The operator's console on a driverless vehicle is a flat hollow arch with a light mast on top. This part closes its outer edge, up one side, over the top and down the other. The datum is the console's foot, on its centreline.

- Front and back plates: 2 mm steel, 72 mm apart over their outer faces. Their outline is 300 mm to each side at the foot and 186 at the top, 645 mm up, with 18 mm corner radii.
- Inner edge of the arch: closed by a 2 mm band of its own between the same plates, which leaves legs 45 mm wide.
- Mast: 66 mm flange in the middle of the top, four M5 screws on a 50 mm circle, set at 45°. They thread into a pad underneath. A cable passes through a 20 mm hole.
- The mast and light weigh about 1.2 kg.
- Staff lean on the top with 300 N and run their hands along the edge.
- 100 a year, painted.

People hold this edge, so the corners should be smooth and free of joints. One strip of 2 mm DC01, about 1.7 m long, goes all the way round. It is cut flat with its holes and then bent at the two upper corners to 16 mm inside, which gives the plates' 18 mm outside.

It is 68 mm wide and sits between the two plates, whose thickness makes up the 72 mm. The weld then runs along the corner where strip and plate meet. Closed in this way, the thin plates and the band act together as a box, and a lean of 300 N is little for it.

The top has the 20 mm cable hole and four 5.5 mm clearance holes; the threads are in the pad beneath. Each side also has an 8 and a 12 mm hole near the top. The long edges and the larger holes are brushed before painting.

The part in CadQuery (millimetres):

```python
"""Outer band. y is up from the floor, with the console's foot at y = 440; z runs across the strip, from its middle."""

import math
import cadquery as cq

SKIN = 2
EDGE_BREAK = 0.2  # cut edges that a hand meets are broken: outlines, and openings in this part from 8 up
TOP_Z = 435
CONSOLE_DEPTH = 72
CONSOLE_TOP = 1085
CONSOLE_HEAD = 186
CONSOLE_LEAN = 10
CONSOLE_R = 18
FOOT_T = 5
LEG_Z = TOP_Z + FOOT_T
BAND_HOLES = [(1055, 8), (1011, 12)]
MAST_PCD = 50
MAST_LEAD_D = 20
CLEAR = {3: 3.4, 4: 4.5, 5: 5.5, 6: 6.6, 8: 9, 10: 11, 12: 13.5}


def sin(degrees):
    return math.sin(math.radians(degrees))


def cos(degrees):
    return math.cos(math.radians(degrees))


def tan(degrees):
    return math.tan(math.radians(degrees))


def console_half(z):
    """Half the console's width at this height."""
    return CONSOLE_HEAD + (CONSOLE_TOP - z) * tan(CONSOLE_LEAN)


def is_rim(e):
    """Whether an edge runs along the outline or round an opening, not across the sheet's thickness or along a bend."""
    if e.Length() < SKIN + 0.01:
        return False
    c = e.Center()
    return e.geomType() == "CIRCLE" or abs(c.z) > 1 or c.y < LEG_Z + SKIN


# the strip that closes the console's edge, with its metal inside the outline
low = LEG_Z + SKIN * sin(CONSOLE_LEAN)
wall = SKIN / cos(CONSOLE_LEAN)  # the leg's thickness, measured level
right = [
    (console_half(CONSOLE_TOP), CONSOLE_TOP),
    (console_half(low), low),
    (console_half(LEG_Z) - wall, LEG_Z),
    (console_half(CONSOLE_TOP - SKIN) - wall, CONSOLE_TOP - SKIN),
]
left = [(-x, y) for x, y in reversed(right)]

band = (
    cq.Workplane("XY")
    .workplane(offset=SKIN - CONSOLE_DEPTH / 2)
    .polyline(right + left)
    .close()
    .extrude(CONSOLE_DEPTH - 2 * SKIN)
    .edges("|Z and >>Y[-2]")
    .fillet(CONSOLE_R - SKIN)
    .edges("|Z and >Y")
    .fillet(CONSOLE_R)
)

top = cq.Workplane("XZ", origin=(0, CONSOLE_TOP, 0))
band = band.cut(top.circle(MAST_LEAD_D / 2).extrude(SKIN))

for z, d in BAND_HOLES:
    for way in (-1, 1):
        face = cq.Plane(
            origin=(way * console_half(z), z, 0),
            xDir=(0, 0, 1),
            normal=(way * cos(CONSOLE_LEAN), sin(CONSOLE_LEAN), 0),
        )
        band = band.cut(cq.Workplane(face).circle(d / 2).extrude(-2 * SKIN))

band = band.edges().filter(is_rim).chamfer(EDGE_BREAK)

# the brushes also dress the rims of the smaller holes, which are drawn square
screws = (
    cq.Workplane("XZ", origin=(0, CONSOLE_TOP, 0))
    .polarArray(MAST_PCD / 2, 45, 360, 4)
    .circle(CLEAR[5] / 2)
    .extrude(SKIN)
)

result = band.cut(screws)
```
